This carrier holds the four digit rings and two carry pinions of a pipette's volume counter; 30,000 a year, autoclaved at 121 °C. From z = 0 under the lowest 16 mm ring, with y backward, the ring bores taper from 11.06 to 10.64 mm at z = 24.2, where the top ring closes round a square spindle 8.24 mm across corners; a 2 x 20 mm axle starts at (-4.9, 9.3, -0.5), its first pinion rests at z = 4.45, a 2.2 mm screw from above clamps a click spring at (4.6, 10, 25.6), and a 2.5 mm ejector rod passes at y = 13.3. The handle's bore below is 16.5 mm at z = -11.2, widening 0.5° a side; a 13.2 mm piston flange rises to -3.9, a calibration nut must stop at -8.95, and a lock's teeth, 3.1 mm wide, slide up in front to -6.4, and its spring tail, 2.4 mm wide and 8.3 mm from the axis, to -0.2, bending about 0.3 mm inward as it clicks.

Rings and pinions mesh properly only if tube and axle stay 10.5 mm apart, so one piece carries both. It is injection moulded in PPS-GF40, which keeps its size and stiffness in the autoclave.

The tube tapers with the ring bores and leaves them 0.08 mm all round; its own bore, 8.6 mm at the top, clears the spindle's corners by 0.18 mm. It ends 0.2 mm below the top ring's closed end, so the stack rests on the 1.5 mm plate. The axle stands in a blind hole 4.95 mm deep, whose 1 mm floor keeps it from dropping out. A post beside the rings lifts the click spring to its height and takes the screw in a 1.75 mm pilot hole.

Under the plate, a skirt centres the counter in the handle, about 0.12 mm clear. The piston's flange rises inside it, its lower end stops the calibration nut, and a notch in front lets the lock pass.

The model, in FreeCAD:

```python
"""Counter base. Carries rings and pinions, so that the counter is built, set and tried on the bench.

The part's z = 0 is the plate's underside, 1.5 mm below the brief's z = 0.
Names that end in _z are heights above the orifice of the pipette's tip.
"""

import math
import FreeCAD as App
import Part
from FreeCAD import Vector

draft = 0.5
lean = math.tan(math.radians(draft))
play = 0.1
wall = 1.5
seat_r = 8.25
deck_z = 235.3
pilot_hole = 1.75
pilot_h = 7.5
tail_w = 2.4
lead_in = 0.3
trim = 0.75
crown_z = 198.6
layer = 1.1
ring_pitch = 5.2
thousands_z = 208.3
tens_z = 219.9
tube_r = 5.45
tube_bore = 8.6
key_h = 2.6
module = 0.75
wheel_teeth = 20
pinion_teeth = 8
axle_r, axle_angle, axle_d, axle_len = module * (wheel_teeth + pinion_teeth) / 2, 118, 2, 20
post_at, post_r = Vector(4.6, 10, 0), 2.2
click_z = 233.9
hundreds_z = tens_z - ring_pitch
base_z = thousands_z - wall
dial_top_z = deck_z - 2 * play
axle_at = Vector(axle_r * math.cos(math.radians(axle_angle)), axle_r * math.sin(math.radians(axle_angle)), 0)
axle_z = base_z + 1
pinion_z, tube_top_z = hundreds_z - 2 * layer + 2.5 * play, dial_top_z - key_h - 2 * play
wire_hole = 3
wire_y = 13.3


def profile(points):
    """Half section through (radius, height) points."""
    corners = [Vector(r, 0, z) for r, z in points]
    return Part.Face(Part.makePolygon(corners + corners[:1]))


def tube_at(z):
    """Outer radius of the tube on which the digit rings run."""
    return tube_r - (z - thousands_z) * lean


skirt, top, post_h = crown_z + trim - base_z, tube_top_z - base_z, click_z - base_z
rim, bore = seat_r - play, tube_bore / 2

plate = Part.Face(Part.makePolygon([Vector(0, 0, 0), post_at, axle_at, Vector(0, 0, 0)]))
plate = plate.makeOffset2D(post_r + 0.3).extrude(Vector(0, 0, wall))
# clears the ejector rod
plate = plate.cut(Part.makeCylinder(wire_hole / 2 + 0.6, wall, Vector(0, wire_y, 0)))

body = profile([(0, 0), (7.1, 0), (7.2, skirt), (rim - lead_in, skirt), (rim, skirt + 2 * lead_in),
                (rim - skirt * lean, 0), (rim - skirt * lean, wall),
                (tube_r, wall), (tube_at(tube_top_z), top), (0, top)])
body = body.revolve(Vector(0, 0, 0), Vector(0, 0, 1), 360)

axle_post = Part.makeCone(post_r, post_r - play, pinion_z - base_z, axle_at)
post = Part.makeCone(post_r + post_h * lean, post_r, post_h, post_at)
base = body.multiFuse([plate, axle_post, post]).removeSplitter()

# way for the calibration lock
sections = []
for z, inset in ((skirt, 0), (wall, (wall - skirt) * lean)):
    x, y = (tail_w + 1.4) / 2 - inset, 3 / 2 - inset
    sections.append(Part.makePolygon([
        Vector(-x, -rim - y, z), Vector(x, -rim - y, z),
        Vector(x, -rim + y, z), Vector(-x, -rim + y, z), Vector(-x, -rim - y, z)]))
lock_way = Part.makeLoft(sections, True, True)

for tool in (
    Part.makeCone(pilot_hole / 2 + 0.4, pilot_hole / 2 + 0.2, post_h - pilot_h, post_at),
    Part.makeCylinder(pilot_hole / 2, post_h, post_at),
    Part.makeCone(bore + top * lean, bore, top),
    Part.makeCylinder(axle_d / 2 + 0.02, axle_len, axle_at + Vector(0, 0, axle_z - base_z)),
    lock_way,
):
    base = base.cut(tool)

result = base.removeSplitter()
Part.show(result)
```
